A household floor robot carries its battery in a pocket that opens downward. This part shuts the pocket, and only a tool may open it. Heights are from the floor, x and y from the body's centre, in mm.
- Opening in the belly: corners (16.2,−90.2), (16.2,−19.8), (−62.2,−19.8), (−62.2,−70.1), (−38.1,−90.2), rounded by about 4.
- Belly face at 12; the step that the part rests on at 14.4.
- Pilot holes of 1.8 in that step at (7,−84), (−35,−84), (4,−27), (−52,−27).
- Pack: 69 × 37, 195 g, centred at (−23.5,−56.5), underside at 15.1, held by 1 mm of foam.
- A rating label of up to 55 × 41 must not stand proud.
- Damp floors, some grit. Yearly need: 50,000.

The cover has to lie level with the belly and hold up a pack that weighs 1.9 N. A flat ABS plate, injection-moulded and 2.4 mm thick, fills the step. Across the 57 mm between screws, the pack and some 20 N from its squeezed foam bend it by 22 × 57 / 4 = 314 N mm, which is about 5 MPa, so it needs no ribs.

The outline stays 0.2 inside the opening all round. Four 2.5 holes take 2.2 screws, which make the tool necessary. Each has a 4.6 counterbore, 1.8 deep, in which the pan head, 1.8 high, lies level with the belly. A depth of 1.4 would leave 1 mm of plate under the head, but the heads would stand 0.4 out of the belly and could scrape a sill. The 0.6 mm left under each head bears its quarter of the 22 N at 5.5 / (π × 4.2 × 0.6) = 0.7 MPa in shear.

The inner face is plain, so the foam can be glued anywhere under the pack; the 0.7 gap there squeezes it by 30%. Outside, a recess of 56 × 42 and 0.2 deep takes the label and protects its edges from rubbing.

The model, in FreeCAD:

```python
"""Battery cover."""

import FreeCAD as App
import Part
from FreeCAD import Vector

SMALL_CLEAR = 2.5
BELLY = 12
HATCH_T = 2.4
PACK = (-23.5, -56.5)
HATCH = [(16, -90), (16, -20), (-62, -20), (-62, -70), (-38, -90)]
HATCH_SCREWS = [(7, -84), (-35, -84), (4, -27), (-52, -27)]


def round_corners(solid, radius):
    """Fillets the upright edges of a prism."""
    upright = [e for e in solid.Edges if abs(e.Vertexes[0].Z - e.Vertexes[-1].Z) > 0.1]
    return solid.makeFillet(radius, upright)


def discs(d, places, start, end):
    return [Part.makeCylinder(d / 2, end - start, Vector(x, y, start)) for x, y in places]


outline = Part.makePolygon([Vector(x, y, BELLY) for x, y in [*HATCH, HATCH[0]]])
cover = round_corners(Part.Face(outline).extrude(Vector(0, 0, HATCH_T)), 4)

cover = cover.cut(discs(4.6, HATCH_SCREWS, BELLY, BELLY + 1.8))  # as deep as the screws' heads are high
cover = cover.cut(discs(SMALL_CLEAR, HATCH_SCREWS, BELLY, BELLY + HATCH_T))

label = Part.makeBox(56, 42, 0.2, Vector(PACK[0] - 56 / 2, PACK[1] + 2 - 42 / 2, BELLY))
cover = cover.cut(round_corners(label, 2))  # the label's recess

result = cover.removeSplitter()
Part.show(result)
```
